Cabins are bolted to the top frame of a motion platform, at twelve points along rails of steel tube. The tube stands 60 mm high and 30 wide with a 3 mm wall, and a joint plate lies under it. Each point must take an M12 bolt from above, 24 mm deep, and finish level with the rail's top face, which can be given a hole to suit. The cabin weighs 1,000 kg. If one row of four points takes one and a half times that, each carries 3.7 kN, which must not dent the tube. The frame is welded and painted, and we need 360 of these a year.

A 3 mm wall is too thin for an M12 thread and would sink under the cabin, so each point gets a solid post inside the tube. It is S355 round bar, sawn to 57 mm. It stands on the rail's lower wall and ends flush with the top, so the load goes straight down to the plate beneath.

With a diameter of 20 mm it fits the tube's 24 mm inside width and leaves 4 mm of steel round the thread. At 3.7 kN that section sees 18 MPa.

S355 welds readily to the rail round its upper end. A square edge there would leave the weld no groove: the bead would stand above the face that must be level, and grinding it off would take away most of what holds the post down when the cabin pulls upward. So that end has a 2 mm chamfer at 45° all round; the weld fills it and is then ground level. The M12 thread is 24 mm deep, twice its diameter, and blind, so the tube stays closed. It is drilled and tapped after welding, so that weld heat cannot pull the hole pattern out of place.

The part in build123d (millimetres):

```python
"""Payload sleeve."""

from build123d import *

THREAD = {4: (3.3, 0.7), 5: (4.2, 0.8), 6: (5, 1), 8: (6.8, 1.25), 10: (8.5, 1.5), 12: (10.2, 1.75), 16: (14, 2)}
TOP_H = 60
TOP_WALL = 3
SLEEVE_D = 20
SLEEVE_THREAD = 12
WELD_GROOVE = 2  # chamfer round the upper end: the weld fills it and is ground level
ON_BASE, UNDER_TOP = (Align.CENTER, Align.CENTER, Align.MIN), (Align.CENTER, Align.CENTER, Align.MAX)
MIDDLE = [(0, 0)]


def top(z):
    return Plane.XY.offset(z)


def on(face, spots):
    return [(x, -y) for x, y in spots] if face.z_dir.Z < 0 else spots


def holes(face, spots, *steps, lead_in=0):
    """Holes sunk into a face, each step a diameter and a depth."""
    with Locations(face), Locations(*on(face, spots)):
        for d, depth in steps:
            Cylinder(d / 2, depth, align=UNDER_TOP, mode=Mode.SUBTRACT)
        if lead_in:
            Cone(steps[0][0] / 2, steps[0][0] / 2 + lead_in, lead_in, align=UNDER_TOP, mode=Mode.SUBTRACT)


def blind_thread(size, depth):
    drill, pitch = THREAD[size]
    return (size, depth), (drill, depth + 3 * pitch)


SLEEVE_L = TOP_H - TOP_WALL

with BuildPart() as piece:
    Cylinder(SLEEVE_D / 2, SLEEVE_L, align=ON_BASE)
    chamfer(piece.edges().sort_by(Axis.Z)[-1], WELD_GROOVE)
    holes(top(SLEEVE_L), MIDDLE, *blind_thread(SLEEVE_THREAD, 2 * SLEEVE_THREAD))

result = piece.part
```
